Design the base of a micro servo's housing, which shuts in the circuit board and the motor's tail. Datum: middle of the 16.3 × 8.3 mm outline, X along it, Z up from the base plane (mm).
- The housing above meets it at Z 4.6. Two lips hang 0.5 below that, X -2.4 to 5.4, at Y ±3.45 to ±3.77.
- The board, 13 × 6.7, X -5.8 to 7.2, rests at Z 1.8. It is cut away at the motor (X below -3.2, Y below 0.7) and 1.15 round the screw at (7.1, -3.1). It may be touched beyond Y ±2.85 at X 4.05 (both sides), X -5.1 (+Y) and X -1.4 (-Y).
- The motor, 4 diameter, at (-5.59, -1.54), ends at Z -3 and must not be touched. Its tags reach 2.33 toward +X, and two wires rise from them.
- Three 0.8 mm wires leave side by side at the +X end, Z 1.4, under a 2.5 wide tongue that ends at Z 1.7.
- Screws of 1 mm, heads 1.7 × 0.5, seat at Z 0.9 at (-7.1, 3.1) and (7.1, -3.1).
- Room ends at Z -7. Hard landings are common.
- 200,000 a year.

Only the motor reaches below the base plane, so a flat tray with one local well uses least material. I mould it in PA6, which survives knocks in 0.7 mm walls. Beside the motor the outline leaves less, 0.35 mm at the -X end and 0.4 mm at the -Y side. These are the weak spots in a hard landing, and drop tests of the first mouldings must show whether they hold.

The well goes down to Z -3.8 with a 0.6 mm floor. Its 4.26 mm bore clears the can by 0.13 mm all round, and 0.2 mm is left under the tail, so the motor can't hold the joint open. A duct 2 mm wide beside it gives the tags and wires their way up to the board. The well also has a window in its -X side, 2.7 mm wide. It runs out through the floor's edge, so the mould needs no slide for it, but it leaves the can and the rim of its tail bare there. That misses the brief, which wants the tail shut in. The window must be left out, so that the wall runs on down to the well's floor, 0.35 mm at its thinnest and still clear of the can.

Four ledges, 0.8 mm wide, carry the board at its free spots. Rebates in the rim take the two lips with 0.03 mm a side.

The wire slot's floor lies at Z 1.1, so the tongue squeezes the 0.8 mm wires to 0.6 and holds them against a pull. The screw heads sink into open corner pockets, and the floor is raised to Z 1.3 behind these, which leaves it 0.4 mm at the thinnest.

The model, in CadQuery:

```python
"""Bottom cover."""

import math
import cadquery as cq

LENGTH = 16.3
THICK = 8.3
CORNER = 0.9
LOWER_SEAM = 4.6
EDGE = 0.2  # from the base plane down to the window
DRAFT = 0.6
WALL = 0.7  # middle case and bottom cover
COVER_WALL = 0.6
INSIDE_ROUND = 0.25
RIM_HIGH = 0.5
RIM_PLAY = 0.03  # a side
END_PLAY = 0.05  # under the lips
CENTRES = 4.05
FIRST_PIN = (-CENTRES, 0)
LIP_FROM, LIP_TO = -2.4, 5.4
RIBS = [(-5.1, 1), (-1.4, -1), (CENTRES, 1), (CENTRES, -1)]  # x and side, where the board carries no parts
RIB_WIDE, RIB_Y = 0.8, 2.85
TONGUE_WIDE = 2.5
BASE_EDGE = 0.5
WELL_D, WELL_DEEP = 6, 3.8
WELL_BORE = 4.26  # at its floor; it stands clear of the motor all round
WINDOW_FROM, WINDOW_TO = -1.2, 1.5  # across the thickness, from the motor's axis
DUCT_L, DUCT_WIDE = 3.9, 2  # for the motor's wires
POCKET_R, POCKET_DRAFT = 0.95, 20
POCKET_BACK_R, POCKET_BACK_SLOPE = 2, 35
LEAD_Z = 1.4
LEAD_GAP = 0.6  # between the slot's floor and the tongue: squeezes the insulation by a quarter
SCREWS = [(-7.1, 3.1), (7.1, -3.1)]
SCREW_SEAT = 0.9
SCREW_CLEAR = 1.1
SCREW_TUBE_D = 2
STAGES = [
    (0.15, 10, 19, 0.3, -0.3, 0.012, 0.012),
    (0.15, 11, 43, 0.3, -0.3, 0.012, 0.012),
    (0.2, 9, 31, 0.33, -0.07, 0.012, 0.012),
    (0.2, 9, 31, 0.35, -0.09, 0.004, 0.024),
    (0.25, 8, 24, 0.4, -0.19, 0.004, 0.02),
]
MOTOR_CENTRES, MOTOR_BEARING = STAGES[0][0] * (STAGES[0][1] + STAGES[0][2]) / 2, math.radians(225)
MOTOR = (FIRST_PIN[0] + MOTOR_CENTRES * math.cos(MOTOR_BEARING), MOTOR_CENTRES * math.sin(MOTOR_BEARING))
MOTOR_D = 4
BOARD_Z = 1.8


def level(z, x=0, y=0):
    """A workplane at this height, with its origin at x, y."""
    return cq.Workplane("XY", origin=(x, y, z))


def rounded(length, width, radius):
    return cq.Sketch().rect(length, width).vertices().fillet(radius)


def outline(inset=0.0):
    """The case's section, or one that lies inset within it."""
    return rounded(LENGTH - 2 * inset, THICK - 2 * inset, max(CORNER - inset, 0.35))


def screw_corners(radius):
    """A round of this radius about each case screw, filled out into its corner."""
    centres = [(x + math.copysign(CORNER, x), y + math.copysign(CORNER, y)) for x, y in SCREWS]
    side = 2 * (radius + CORNER)
    return cq.Sketch().push(centres).rect(side, side).reset().vertices().fillet(radius)


def flared_block(plane, length, width, height):
    """A sharp-cornered block that widens by the draft as it leaves the plane."""
    growth = 2 * abs(height) * math.tan(math.radians(DRAFT))
    return (
        plane.rect(length, width)
        .workplane(offset=height)
        .rect(length + growth, width + growth)
        .loft(ruled=True)
    )


def ribs(out_to):
    """The four ribs along the wide walls."""
    return (
        level(WALL)
        .pushPoints([(x, side * (RIB_Y + out_to) / 2) for x, side in RIBS])
        .rect(RIB_WIDE, out_to - RIB_Y)
        .extrude(BOARD_Z - WALL)
    )


def lead_slot():
    return flared_block(
        level(LEAD_Z - LEAD_GAP / 2, LENGTH / 2), 3 * WALL, TONGUE_WIDE + 2 * RIM_PLAY, LOWER_SEAM
    )


def board_room():
    """The hollow of the bottom cover, with the motor's well and the duct for its wires"""
    room = (
        level(LOWER_SEAM)
        .placeSketch(outline(WALL))
        .extrude(WALL - LOWER_SEAM, taper=DRAFT)
        .faces("<Z")
        .edges()
        .fillet(INSIDE_ROUND)
    )
    tubes = level(LOWER_SEAM).placeSketch(screw_corners(SCREW_TUBE_D / 2)).extrude(WALL - LOWER_SEAM, taper=-DRAFT)
    # The floor rises behind the screw pockets; four ledges carry the board
    pocket_backs = level(WALL).pushPoints(SCREWS).circle(POCKET_BACK_R).extrude(COVER_WALL, taper=POCKET_BACK_SLOPE)
    bore = (
        level(COVER_WALL - WELL_DEEP, *MOTOR)
        .circle(WELL_BORE / 2)
        .extrude(LOWER_SEAM + WELL_DEEP - COVER_WALL, taper=-DRAFT)
    )
    duct = (
        level(WALL, MOTOR[0] + DUCT_L / 2, MOTOR[1])
        .placeSketch(rounded(DUCT_L, DUCT_WIDE, INSIDE_ROUND))
        .extrude(COVER_WALL - WELL_DEEP - WALL, taper=DRAFT)
    )
    return room.cut(tubes).cut(pocket_backs).cut(ribs(THICK / 2)).union(bore).union(duct)


well = (
    level(WALL, *MOTOR)
    .circle(WELL_D / 2)
    .extrude(-WELL_DEEP - WALL, taper=DRAFT)
    .union(
        level(WALL, MOTOR[0] + (DUCT_L + WALL) / 2, MOTOR[1])
        .placeSketch(rounded(DUCT_L + WALL, DUCT_WIDE + 2 * WALL, CORNER))
        .extrude(-WELL_DEEP - WALL, taper=DRAFT)
    )
    .intersect(level(LOWER_SEAM).placeSketch(outline()).extrude(-LOWER_SEAM - WELL_DEEP, taper=DRAFT))
)

cover = (
    level(LOWER_SEAM)
    .placeSketch(outline())
    .extrude(-LOWER_SEAM, taper=DRAFT)
    .faces("<Z")
    .edges()
    .fillet(BASE_EDGE)
    .union(well)
    .cut(board_room())
)

# Window in the well, through which the motor's can shows
window = flared_block(
    level(-EDGE, MOTOR[0] - MOTOR_D / 3 - MOTOR_D / 2, MOTOR[1] + (WINDOW_FROM + WINDOW_TO) / 2),
    MOTOR_D,
    WINDOW_TO - WINDOW_FROM,
    -WELL_DEEP,
)
cover = cover.cut(window)

# Rebates for the middle case's lips, and the lead's slot
rebates = level(LOWER_SEAM - RIM_HIGH - END_PLAY, (LIP_FROM + LIP_TO) / 2).box(
    LIP_TO - LIP_FROM + 2 * RIM_PLAY, THICK - WALL, RIM_HIGH + END_PLAY, centered=(True, True, False)
)
cover = cover.cut(rebates).cut(lead_slot())

# Corner pockets for the screw heads
pockets = level(SCREW_SEAT).placeSketch(screw_corners(POCKET_R)).extrude(-SCREW_SEAT, taper=-POCKET_DRAFT)
screw_holes = (
    level(SCREW_SEAT).pushPoints(SCREWS).circle(SCREW_CLEAR / 2).extrude(LOWER_SEAM - SCREW_SEAT, taper=-DRAFT)
)
result = cover.cut(pockets).cut(screw_holes)
```
